A swivelling arm on a water purifier needs its upright axle, 2,000 a year. Heights are from the top face of the upper bush.

Two flanged plastic bushes, bore 12.12 mm and flanges 20 mm across, fill the 23 mm below datum. Under them come two M10 washers of 2 mm, a disc spring pair 1.7 mm high, and an M10 lock nut 11.4 mm high. The springs must press on the bushes to give friction.

The arm's hub starts 13 mm above datum. Its blind hole is 16 mm wide at the mouth, 22.5 deep, and narrows by 0.6° a side. A 4 mm spring pin crosses it, fore and aft, 27.5 mm above datum.

Two fixed posts, 8 mm across at 25 mm radius and 104° to either side of straight back, stop the swing. They stand up to 10.5 mm above datum. The arm brings 14.5 N·m of bending, and 9 N·m of torque against a post. It may get splashed.

Bending sets the journal. At 12 mm diameter, 14.5 N·m gives 14,500/170 = 85 MPa. An 8 mm journal would see 288 MPa, too much for soft stainless. I turn it from 303, which cuts cleanly, and passivate it against splashes.

The journal ends 22.5 mm down, 0.5 mm short of the lower bush's face. The washer therefore bears on the bush and not on the pin's shoulder, and the disc springs can press. Below it are 19 mm of M10, enough for washers, springs and the full nut.

A collar, 20 mm across and 13 mm high, rests on the upper bush and carries the arm's hub. An 8 mm dowel pressed into it at 6.5 mm height meets the posts, so the stopping torque never reaches the journal.

The stub above has the hub's own 0.6° taper and starts at 15.8 mm. That leaves 0.1 mm all round, so the arm comes to rest on the collar and does not jam on the taper. A 4 mm cross hole takes the spring pin.

CAD program (OpenSCAD, mm):

```openscad
// Pivot pin. From the collar's underside: the upper end has the draft of the arm's hole and takes its spring pin, the lower has M10, and a cross pin meets the stops.

$fn = 96;
eps = 0.01;

HUB_Z = 390.5;
PIN_D = 12;
COLLAR_D = 20;
STUB_D = 16;
STUB_DRAFT = 0.6;
PIN_IN = 22;
FLANGE_T = 1.5;
ARM_PIN = [4, 30];
ARM_PIN_AT = [0, 39.5, 405];
BEAM = [144, 35, 20];
BEAM_Z = 366;
STOP_D = 8;
STOP_Z = 6.5;
PIVOT_Z = BEAM_Z + BEAM[2] / 2 + FLANGE_T;

PIN_END = 0.5 - BEAM[2] - 2 * FLANGE_T;
COLLAR_H = HUB_Z - PIVOT_Z;
PIN_LOWER = [
    [4, PIN_END - 19],
    [5, PIN_END - 18],
    [5, PIN_END],
    [PIN_D / 2, PIN_END],
    [PIN_D / 2, 0],
    [COLLAR_D / 2, 0],
    [COLLAR_D / 2, COLLAR_H]
];
STUB_R = STUB_D / 2 - 0.1;
STUB_HOLE_Z = ARM_PIN_AT[2] - PIVOT_Z;
PIN_UPPER = [
    [STUB_R, COLLAR_H],
    [STUB_R - (PIN_IN - 1) * tan(STUB_DRAFT), COLLAR_H + PIN_IN - 1],
    [STUB_R - 0.8, COLLAR_H + PIN_IN]
];
STOP_HOLE = STOP_D - 0.03;

// A round hole across the pin, along y.
module cross_hole(z, d) {
    translate([0, 0, z])
        rotate([90, 0, 0])
            cylinder(d = d, h = COLLAR_D + 2 * eps, center = true);
}

module pin() {
    difference() {
        rotate_extrude()
            polygon(concat(
                [[0, PIN_END - 19]],
                PIN_LOWER,
                PIN_UPPER,
                [[0, COLLAR_H + PIN_IN]]
            ));
        cross_hole(STOP_Z, STOP_HOLE);
        cross_hole(STUB_HOLE_Z, ARM_PIN[0]);
    }
}

pin();
```
